The nose of a caged inspection drone needs two upright guards, each of which also carries a lamp. Distances are ahead of the aircraft's centre and up from the floor, in mm.

Forks hold the ends: slots 2.8 wide with floors at 200, and M2.5 cross screws at 205.5, heights 4.5 and 315.5. A ring at heights 121 to 123.5 has an outward slot 2.7 wide, with its floor at 275 and solid sheet from there in to 269, and must rest on the guard. Above it a saddle, slot 2.8, takes an M2.5 cross screw at 279.5, height 133.

The lamp's holder lies flat against the guard's side. Its two M2.5 screws are 54 apart, centred at 253.6, height 259.5, on a line that leans back 25.4° from upright.

Blades reach 253 at heights 150 to 165. The case allows 325. A head-on bump bends the guard in its plane with about 12 N m, by estimate. Yearly need: 120.

Bending decides the material. A strip 9 wide in 2.5 mm sheet has a section modulus of 34 mm³, and 12 N m puts about 355 MPa into it. Carbon-fibre epoxy sheet of 500 MPa takes this, and 2.5 mm slides into all the slots.

The upright's inner edge stands at 276, 23 mm ahead of the blades. From a knee at height 203 the strip leans back at 25.4° toward the upper fork, so the lamp's line falls on its middle. Both lamp holes are drilled there. On the neutral axis a 2.9 hole takes only 3% of the bending strength, while near an edge it would cut the most stressed fibres.

The strip passes through the ring's slot whole. A shelf just below carries the ring in a landing, with a small round relief in its corner so that the ring seats flat. The part is one routed outline with five holes.

The part in CadQuery (millimetres):

```python
"""Front rib."""

import math
import cadquery as cq

SIDES = (-1, 1)
THICK = 2.5
SLOT_PLAY, PRINT_PLAY = 0.2, 0.3  # in routed and in printed slots
LOOSE_25 = 2.9
LEAD_IN = 0.6  # radius on the shelf's two free corners
CAGE_H = 320
FRAME_X = 191
RING_X = 279
RING_TOP = 123.5
RIB_W, RIB_OUT = 9, 1.5  # a rib's upright stands RIB_OUT outside the ring's middle
RIB_KNEE_Z, RIB_HEEL_Z = 203, 60
RIB_SHOULDER = {"corner": 162, "middle": 168, "end": 227}  # where the flat top ends
RIB_FOOT = {"corner": 163, "middle": 174, "end": 234}
RIB_BEND_R, RIB_KNEE_R = 20, 16
RIB_IN = RIB_OUT - RIB_W / 2  # a rib's inner edge, from the ring's middle
SHELF_W, SHELF_T, SHELF_H, SHELF_RELIEF = 5.5, 2.5, 12, 1.1  # under the ring, which it carries in a landing
NODE_H = 9
FORK_ROOT = 9
FORK_PIN = 14.5
SADDLE_PIN_OUT = 0.5
SADDLE_PIN_Z = 9.5
TOP_Z, BOTTOM_Z = CAGE_H - NODE_H / 2, NODE_H / 2
RING_Z = RING_TOP - THICK
LAMP_Z = 259.5
HOLDER_SCREWS = 54


def cos(degrees):
    return math.cos(math.radians(degrees))


def sin(degrees):
    return math.sin(math.radians(degrees))


def tan(degrees):
    return math.tan(math.radians(degrees))


RIB_SLOPE = math.degrees(math.atan2(RING_X + RIB_OUT - RIB_SHOULDER["end"], TOP_Z - RIB_KNEE_Z))
LAMP_OUT = RIB_SHOULDER["end"] + (TOP_Z - LAMP_Z) * tan(RIB_SLOPE)


def bends(kind, upright, out):
    """Foot, heel, knee and shoulder corners of the edge that runs `out` outside the rib's middle line."""
    low = math.degrees(math.atan2(upright - RIB_FOOT[kind], RIB_HEEL_Z - BOTTOM_Z))
    high = math.degrees(math.atan2(upright - RIB_SHOULDER[kind], TOP_Z - RIB_KNEE_Z))
    return [
        (RIB_FOOT[kind] + out * tan((90 - low) / 2), BOTTOM_Z - out),
        (upright + out, RIB_HEEL_Z - out * tan(low / 2)),
        (upright + out, RIB_KNEE_Z + out * tan(high / 2)),
        (RIB_SHOULDER[kind] + out * tan((90 - high) / 2), TOP_Z + out),
    ]


def rib(kind, frame, ring, more_holes=()):
    """A rib in the flat: x outward from the aircraft's middle plane, y the height over the floor."""
    tip, upright, inner, shelf = frame + FORK_ROOT + PRINT_PLAY, ring + RIB_OUT, ring + RIB_IN, RING_Z - SLOT_PLAY
    half_w = RIB_W / 2
    outside = bends(kind, upright, half_w)
    inside = bends(kind, upright, -half_w)
    foot, heel, knee, shoulder = inside
    ends = [(tip, z + s * half_w) for z in (BOTTOM_Z, TOP_Z) for s in SIDES]
    shelf_corners = [(inner - SHELF_W, shelf), (inner - SHELF_W, shelf - SHELF_T)]
    shelf_root = (inner, shelf - SHELF_H)

    plate = (
        cq.Workplane("XY")
        .polyline([ends[0], *outside, ends[3], ends[2], shoulder, knee, (inner, shelf)])
        .threePointArc((inner - SHELF_RELIEF, shelf - SHELF_RELIEF), (inner - 2 * SHELF_RELIEF, shelf))
        .polyline([*shelf_corners, shelf_root, heel, foot, ends[1]], includeCurrent=True)
        .close()
        .extrude(THICK)
    )

    rounds = [(point, 1) for point in ends]
    for corners, out in ((outside, half_w), (inside, -half_w)):
        radii = (RIB_BEND_R, RIB_KNEE_R, RIB_KNEE_R, RIB_BEND_R)
        rounds += [(point, radius + out) for point, radius in zip(corners, radii)]
    rounds += [(point, LEAD_IN) for point in shelf_corners]
    rounds.append((shelf_root, RIB_KNEE_R))
    for (x, y), radius in rounds:
        plate = plate.edges(cq.selectors.NearestToPointSelector((x, y, THICK / 2))).fillet(radius)

    holes = [(frame + FORK_PIN, BOTTOM_Z), (frame + FORK_PIN, TOP_Z), (ring + SADDLE_PIN_OUT, RING_TOP + SADDLE_PIN_Z), *more_holes]
    return plate.cut(cq.Workplane("XY").pushPoints(holes).circle(LOOSE_25 / 2).extrude(THICK))


half = HOLDER_SCREWS / 2

result = rib("end", FRAME_X, RING_X, [(LAMP_OUT + s * half * sin(RIB_SLOPE), LAMP_Z - s * half * cos(RIB_SLOPE)) for s in SIDES])
```
